A rubber tread, 43 mm long and tapering in a curve from 30 to 18.8 mm diameter, needs a rigid core that runs on a fixed pin. Distances count from the thick end. Two drawn-cup needle bearings carry it: 14 mm outside from 6 to 18 mm, and 12 mm outside from 27 to 37 mm, on a pin that is 8 mm there. A fixed 16 mm boss reaches 3.5 mm into the thick end; its foot, with a 3 mm fillet, lies 1 mm outside that end. Behind it come a fixed washer and a thrust washer, both 18 mm across, up to 5.75 mm. At the thin end a 14 mm thrust washer starts at 40.25 mm, with a fixed washer outside it. In bumps the core carries 1,500 N, mostly within 26 mm of the thick end. A year takes 6,400.

Rubber thickness and bearing cups compete for the same radius. The outside is 22 mm across up to 7.5 mm, tapers to 17 mm at 27.5 mm, and stays so to the end. That leaves more than 3 mm of rubber over the loaded length and at least 2.5 mm of metal round both cups.

6061-T6 bar is turned, and the pocket and both needle seats are bored from the thick end in one chucking, so the seats are in line. The 12 mm cup goes in first, through the larger seat. Each seat is 0.03 mm tight and ends at a shoulder, which sets the cup's depth.

An 18.3 mm pocket takes the boss and its washers. Its 1.5 mm mouth chamfer clears the boss's fillet, at the price of a thin edge. At the other end a 14.3 mm recess holds the washers. Between it and the cup, a lip with a 9 mm hole clears the pin.

CAD program (CadQuery, mm):

```python
"""Roller core."""

import cadquery as cq

ROLLER_START, ROLLER_L = 6, 43  # along the pin, from its middle
CORE_D, CORE_END_D, CORE_TAPER = 22, 17, (7.5, 27.5)
NEEDLE_IN_D, NEEDLE_IN_L, NEEDLE_D, NEEDLE_L = 14, 12, 12, 10  # HK1012-RS at the thick end, HK0810-RS toward the thin end
NEEDLE_PRESS, NEEDLE_SUNK, NEEDLE_STOP = 0.03, 0.25, 37  # each drawn cup is pressed home against a shoulder
CORE_RELIEF_D, CORE_LIP_D, CORE_LEAD = 12.6, 9, 0.3
CORE_MOUTH = 1.5  # this chamfer clears the fillet round the bracket's boss
THRUST_D, THRUST_IN_D, WASHER_T, WASHER_GAP, END_PLAY = 14, 18, 1, 0.15, 0.25
PIN_GROOVE_AT = 48.5
BOSS_END = 9.5


def section(points):
    """Half section of a turned piece: (radius, height) corners."""
    return cq.Workplane("XZ").polyline(points).close()


CORE_SEAT_IN = BOSS_END + 2 * WASHER_T + END_PLAY - ROLLER_START
CORE_SEAT_OUT = PIN_GROOVE_AT - 2 * WASHER_T - END_PLAY - ROLLER_START
CORE_POCKET_D, CORE_RECESS_D = THRUST_IN_D + 2 * WASHER_GAP, THRUST_D + 2 * WASHER_GAP
CORE_OUTSIDE = [(CORE_D / 2, 0), (CORE_D / 2, CORE_TAPER[0]), (CORE_END_D / 2, CORE_TAPER[1]), (CORE_END_D / 2, ROLLER_L)]
NEEDLE_IN_STOP = CORE_SEAT_IN + NEEDLE_SUNK + NEEDLE_IN_L


def needle_seat(d, start, stop):
    """Lead-in and seat of a drawn cup."""
    r = (d - NEEDLE_PRESS) / 2
    return [(r + CORE_LEAD, start), (r, start + CORE_LEAD), (r, stop)]


CORE_POCKET = [(CORE_POCKET_D / 2 + CORE_MOUTH, 0), (CORE_POCKET_D / 2, CORE_MOUTH), (CORE_POCKET_D / 2, CORE_SEAT_IN)]
CORE_INSIDE = [*CORE_POCKET, *needle_seat(NEEDLE_IN_D, CORE_SEAT_IN, NEEDLE_IN_STOP), (CORE_RELIEF_D / 2, NEEDLE_IN_STOP),
               (CORE_RELIEF_D / 2, NEEDLE_STOP - NEEDLE_L - 1), *needle_seat(NEEDLE_D, NEEDLE_STOP - NEEDLE_L - CORE_LEAD, NEEDLE_STOP)[1:]]

inside = section([(0, 0), *CORE_INSIDE, (0, NEEDLE_STOP)]).revolve(360, (0, 0), (0, 1))

result = (
    section([(0, 0), *CORE_OUTSIDE, (0, ROLLER_L)])
    .revolve(360, (0, 0), (0, 1))
    .cut(inside)
    .faces(">Z")
    .workplane()
    .cboreHole(CORE_LIP_D, CORE_RECESS_D, ROLLER_L - CORE_SEAT_OUT)
)
```
